- Fixed to the main shaft of a two-deck transfer switch, this part throws one deck's crank, and bars that crank while the other deck is closed.
- Datum: shaft axis (shaft 15.95 mm), with 0° toward the crank's axis, 45.45 mm away.
- An 8 mm dowel, 20 mm long, at 21.8 mm radius works forks in the crank's two cheeks. Their inner faces are 11 mm apart, and this part turns between them.
- The dowel stands at −45° with its own deck closed, 45° at off and 135° with the other deck closed. The shaft can overrun by 3°.
- A 5 mm cross hole goes through the shaft at +39.6° from the dowel.
- A 6 mm interlock pin joins the cheeks. Its centre is 39.2 mm from the shaft at 41° with the deck open, and 16 mm at 12° with it closed. From off to 135° it must be kept out; otherwise it must pass.
- Jam torque: 90 N m.
- 5,000 changeovers, greased, at up to 50 °C.
- 3,000 a year.

Drive and interlock sit in one piece, so they can't get out of step. It is milled from 9.53 mm C45 plate, which leaves 0.7 mm to each cheek, and hardened because pins strike and rub on it.

The dowel is pressed into a nose. Behind it follows a rim of 32.5 mm radius that reaches 108° back from the dowel. The interlock pin faces that rim from off onward, up to 97° behind the dowel with the overrun. The gap is 39.2 − 3 − 32.5 = 3.7 mm, so a barred crank moves only about 7° before it is stopped.

The rest is cut back to a hub of 24 mm, which clears the closed interlock pin by 1 mm. A 9 mm scoop beside the nose and a 9 mm radius on its brow let that pin pass during the throw.

A 5 mm cross pin fixes the hub to the shaft. Both its ends open on the bare hub, where it can be driven. In a jam it bears on the hub with 90 N m / 20 mm = 4.5 kN, or 225 N/mm² on 5 x 4 mm.

CAD program (OpenSCAD, mm):

```openscad
// Drive disc. The pin in its nose works the crank's fork; the rim that follows bars the crank while the other deck closes.
// Drawn about the shaft axis, with z = 0 at mid-thickness and the dowel on +x, not the crank's axis.
// CRANK is given in the switch's own axes, and only sets the angle of the cross hole.

$fn = 180;
eps = 0.01;

LARGE_ROOT = 3.5;
PIN_SEAT = 0.01;
SHAFT_D = 16;
HUB_R = 12;
CROSS_PIN = 5;
CRANK = [35, -29];
PIN = 8;
PRONG_CORNER = 2;
DISC = 9.53;
DISC_R = 32.5;
DISC_PIN_R = 21.8;
DISC_NOSE = 6.5;
DISC_RIM = 108;
DISC_CORNER = 3;
// both clear the interlock pin
DISC_RELIEF = [13.5, 7];
DISC_RELIEF_D = 9;
DISC_BROW = 9;

function heading(v) = atan2(v.y, v.x);
CENTRE_LINE = heading(CRANK);

function polar(r, angle, aside = 0) =
    [r * cos(angle) - aside * sin(angle), r * sin(angle) + aside * cos(angle)];

// The other leg of a right triangle
function leg(hypotenuse, side) = sqrt(hypotenuse * hypotenuse - side * side);

// Where two circles cross, on the right of the way from a to b
function crossing(a, ra, b, rb) =
    let (d = norm(b - a), along = (d * d + ra * ra - rb * rb) / (2 * d))
    a + polar(along, heading(b - a), -leg(ra, along));

function arc(centre, r, from, to) =
    let (n = max(2, ceil($fn * abs(to - from) / 360)))
    [for (i = [0 : n]) centre + polar(r, from + (to - from) * i / n)];

// Centres of the rounded corners
brow = [leg(DISC_R - DISC_BROW, DISC_NOSE - DISC_BROW), DISC_NOSE - DISC_BROW];
lip_y = DISC_NOSE - PRONG_CORNER;
lip = [DISC_RELIEF.x + leg(DISC_RELIEF_D / 2 + PRONG_CORNER, DISC_RELIEF.y - lip_y), lip_y];
relief_root = crossing([0, 0], HUB_R + LARGE_ROOT, DISC_RELIEF, DISC_RELIEF_D / 2 - LARGE_ROOT);
rim_root = polar(leg(HUB_R + LARGE_ROOT, LARGE_ROOT), -DISC_RIM, -LARGE_ROOT);
rim_corner = polar(leg(DISC_R - DISC_CORNER, DISC_CORNER), -DISC_RIM, DISC_CORNER);

module outline() {
    polygon(concat(
        arc(brow, DISC_BROW, heading(brow), 90),
        arc(lip, PRONG_CORNER, 90, heading(DISC_RELIEF - lip)),
        arc(DISC_RELIEF, DISC_RELIEF_D / 2, heading(lip - DISC_RELIEF), heading(relief_root - DISC_RELIEF)),
        arc(relief_root, LARGE_ROOT, heading(relief_root - DISC_RELIEF), heading(-relief_root)),
        arc([0, 0], HUB_R, heading(relief_root), heading(rim_root) + 360),
        arc(rim_root, LARGE_ROOT, heading(-rim_root), 90 - DISC_RIM),
        arc(rim_corner, DISC_CORNER, -DISC_RIM - 90, heading(rim_corner)),
        arc([0, 0], DISC_R, heading(rim_corner), heading(brow))
    ));
}

difference() {
    linear_extrude(height = DISC, center = true)
        difference() {
            outline();
            circle(d = SHAFT_D);
            translate([DISC_PIN_R, 0]) circle(d = PIN - PIN_SEAT);
        }
    rotate([0, 0, -CENTRE_LINE])
        rotate([0, 90, 0])
            cylinder(d = CROSS_PIN, h = 2 * HUB_R + 2 * eps, center = true);
}
```
